Design the foot that joins a landing leg to the beam above it; 80 a year. Datum: the leg's axis where it meets the underside of this part, x across the beam, y along it.

The beam's flat underside is 56 mm wide and has M6 threads at x = ±20, y = ±27. The leg is 30 mm stainless 304 tube with a 2 mm wall. It leans 12 degrees in the y direction, is joined for good, and is closed at its far end. The beam must come off with a 5 mm hexagon key from below.

The leg pushes up with 900 N and bends the joint with 30 N m in the plane of its lean. Outdoor use, wet.

The leg is welded on, so the plate is the same stainless 304, laser-cut flat with all its holes in one pass.

The 30 N m is taken by screw pairs 54 mm apart: 560 N a pair. From the leg's wall to the screws is 12 mm, so the plate bends with 6.7 N m. At 4 mm thick and 56 mm wide that gives 45 MPa, and the plate stays flat under the screw heads.

The outline is 56 x 70 mm with 5 mm corners. It is as wide as the beam, and leaves 8 mm from each hole's centre to the edges. The four holes are 6.6 mm. A 5 mm key at x = 20 passes the leg's side with 2 mm to spare, even where the leg leans under the screw.

A 12 mm hole in the middle opens into the leg. Without it, the last weld would close the tube and the trapped air would blow through the seam.

The part in CadQuery (millimetres):

```python
"""Leg plate."""

import cadquery as cq

PAD_W, PAD_L, PAD_T, PAD_HOLE = 56, 70, 4, (20, 27)
CLEAR = {3: 3.4, 4: 4.5, 5: 5.5, 6: 6.6, 8: 9}
BOTH = (-1, 1)


def corners(x, y):
    return [(sx * x, sy * y) for sx in BOTH for sy in BOTH]


def make_leg_plate():
    return (
        cq.Workplane("XY")
        .rect(PAD_W, PAD_L)
        .extrude(PAD_T)
        .edges("|Z")
        .fillet(5)
        .faces(">Z")
        .workplane(origin=(0, 0, PAD_T))
        .pushPoints(corners(*PAD_HOLE))
        .hole(CLEAR[6])
        .faces(">Z")
        .workplane(origin=(0, 0, PAD_T))
        .hole(12)
    )


result = make_leg_plate()
```
